Four gloved or wet fingers pull this to open a spray gun's valve, for at most 45 N. Datum: the pivot's axis, x rearward, y up.

- The pivot is a 4 mm pin between bosses 14.4 mm apart.
- The valve's pin ends at x 7.5, y -8. It must move back 1.6 mm and resists with up to 250 N.
- The gun's body has an opening 15 mm wide, from x 2 to 23, through a wall that lies from y -19 to -22.
- The grip's front face runs from x 39.1, y -22 to x 45.6, y -116. The guard's floor is at y -116.
- A safety latch turns on the trigger's side at x 19, y -72, from pointing back to pointing up. It is 23 mm long from its pivot and 5 mm thick, with an 8.2 mm eye, a stop edge 6.7 mm from its pivot and a sprung 90 degree nose, whose finger takes up the first 18 mm of that edge. A 3.5 mm tapping screw with a washer holds it.

A hard squeeze is 250 N. Yearly 20,000.

Leverage comes first. The valve's pin is 8 mm from the pivot, and the blade offers the fingers the stretch from 24 to 108 mm below it. With the pull about 64 mm down, 250 N at the pin takes 31 N.

The section is a T: a blade 14 mm wide and 2.7 mm thick for the fingers, with a 4 mm web behind it for stiffness. A round cam of 4 mm radius pushes the pin, so the contact stays smooth as the trigger swings. After 12 degrees the pin has moved 1.6 mm and the web's heel meets the grip. A hard squeeze ends there and not in the valve.

For the latch there is an 8 mm post, 5.3 mm tall, so a 5 mm latch turns freely under its washer. Two notches in the post take the sprung nose, and two pads stop the latch.

It is moulded in glass-filled PA6. The mould parts in the web's middle, and no feature needs a slide. Square edges on the fingers' face would dig into the fingers at a hard squeeze, so its two sides and its lower end have a radius of 1 mm.

The model, in OpenSCAD:

```openscad
// Trigger. A T section: the finger's blade in front, the web behind; origin on its pivot.

$fn = 96;

PIVOT = [62, -18];
TRIGGER_BACK = 7.5;
PIN_Y = -26;
CAM_R = 4;
WEB = 2;
BLADE = [[-6, 0], [-6, -9], [2, -19], [2, -24], [7, -37], [10, -108]];  // the fingers' face, from the pivot
BLADE_T = 2.7;
BLADE_HALF = 7;
BLADE_DRAFT = 1;
FINGER_R = 1;  // on the edges that the fingers squeeze
LATCH_AT = [19, -72];
LATCH_L = 23;
LATCH_T = 5;
LATCH_R = 6.7;
LATCH_POST = 8;
LATCH_SHOULDER = 5.3;
LATCH_FOLD = 90;
DETENT_L = 18;
DETENT_DEPTH = 0.75;

back = [[22.7, -107], [24, -80], [24, -66], [18, -32], [12.5, -17], [6.3, -11.8], [4, 0]];
post = WEB + LATCH_SHOULDER;
eps = 0.01;

// A solid of revolution about z from [diameter, z] corners.
module revolved(points) {
    rotate_extrude() polygon([for (p = points) [p[0] / 2, p[1]]]);
}

module tapered(d_start, d_end, start, end) {
    translate([0, 0, start]) cylinder(h = end - start, d1 = d_start, d2 = d_end);
}

function box_outline(x0, y0, x1, y1) = [[x0, y0], [x1, y0], [x1, y1], [x0, y1]];

// A counterclockwise outline with its sides moved inward, its corners kept sharp.
// The distance is one number, or a list with one for each side.
function inset(points, distance) =
    let (
        n = len(points),
        d = is_list(distance) ? distance : [for (p = points) distance],
        normals = [for (i = [0 : n - 1])
            let (v = points[(i + 1) % n] - points[i]) [-v[1], v[0]] / norm(v)]
    )
    [for (i = [0 : n - 1])
        let (
            h = (i + n - 1) % n,
            a = normals[h],
            b = normals[i]
        )
        points[i] + [d[h] * b[1] - d[i] * a[1], d[i] * a[0] - d[h] * b[0]]
            / (a[0] * b[1] - a[1] * b[0])];

// A solid through insets of one outline, from [z, distance] levels.
module loft(points, levels) {
    n = len(points);
    top = (len(levels) - 1) * n;
    polyhedron(
        points = [for (level = levels) for (p = inset(points, level[1])) [p[0], p[1], level[0]]],
        faces = concat(
            [[for (i = [0 : n - 1]) i]],
            [[for (i = [n - 1 : -1 : 0]) top + i]],
            [for (k = [0 : n : top - n]) for (i = [0 : n - 1])
                let (j = (i + 1) % n)
                each [[k + i, k + n + i, k + n + j], [k + i, k + n + j, k + j]]]
        )
    );
}

// A prism along z that narrows both ways from its parting.
module drafted(points, low, parting, high, angle) {
    heights = concat(low < parting ? [low] : [], [parting], high > parting ? [high] : []);
    loft(points, [for (z = heights) [z, abs(z - parting) * tan(angle)]]);
}

// One half, from the parting.
module half_blade() {
    last = len(BLADE) - 1;
    outline = concat(BLADE, [for (i = [last : -1 : 0]) BLADE[i] + [BLADE_T, 0]]);
    slope = tan(BLADE_DRAFT);
    round_z = BLADE_HALF - FINGER_R;
    round_in = round_z * slope + FINGER_R / cos(BLADE_DRAFT);
    steps = 24;

    // the edges down the side
    rounded = [for (s = [0 : steps])
        let (
            a = BLADE_DRAFT + (90 - BLADE_DRAFT) * s / steps,
            z = round_z + FINGER_R * sin(a)
        )
        [z, [for (i = [0 : len(outline) - 1])
            i == 3 || i == 4 ? round_in - FINGER_R * cos(a) : z * slope]]];

    // and the lower end's, which leans with the draft
    centre = inset(outline, FINGER_R)[last];
    lean = inset(outline, slope)[last] - outline[last];

    difference() {
        loft(outline, concat([[0, 0]], rounded));
        multmatrix([[1, 0, lean[0], centre[0]],
                    [0, 1, lean[1], centre[1]],
                    [0, 0, 1, 0],
                    [0, 0, 0, 1]])
            translate([0, 0, -eps])
                linear_extrude(BLADE_HALF + 2 * eps)
                    difference() {
                        translate([-2, -2] * FINGER_R) square(2 * FINGER_R);
                        circle(FINGER_R);
                    }
    }
}

module barrel(d, half) {
    revolved([[0, -half], [d - half / 35, -half], [d, 0], [d - half / 35, half], [0, half]]);
}

module detent_vee() {
    tip = LATCH_POST / 2 - DETENT_DEPTH;
    drafted([[0, tip], [1.4, tip + 1.4], [-1.4, tip + 1.4]], WEB, WEB, post + 1, -0.6);
}

module trigger() {
    difference() {
        union() {
            half_blade();
            mirror([0, 0, 1]) half_blade();

            // its heel stops on the grip
            drafted(concat([for (p = BLADE) [p[0] + 2, max(p[1], -107)]], back), -WEB, 0, WEB, 0.6);

            // hub, and the cam that pushes the pin
            barrel(11, 7);
            translate([TRIGGER_BACK - CAM_R, PIN_Y - PIVOT[1], 0]) barrel(2 * CAM_R, WEB);

            translate(LATCH_AT) {
                // the latch stops on these pads
                for (span = [[0.2 - LATCH_R, -3.5], [DETENT_L + 1, LATCH_L - 1]])
                    drafted(box_outline(-LATCH_R - 3, span[0], -LATCH_R, span[1]),
                            0, 0, WEB + LATCH_T - 0.5, 0.6);
                tapered(LATCH_POST, LATCH_POST - 0.1, WEB, post);
            }
        }

        cylinder(h = 20, r = 2.1, center = true);

        translate(LATCH_AT) {
            cylinder(h = 20, r = 1.45, center = true);

            // a notch for each of its two positions
            for (angle = [0, LATCH_FOLD])
                rotate(angle) detent_vee();
        }
    }
}

trigger();
```
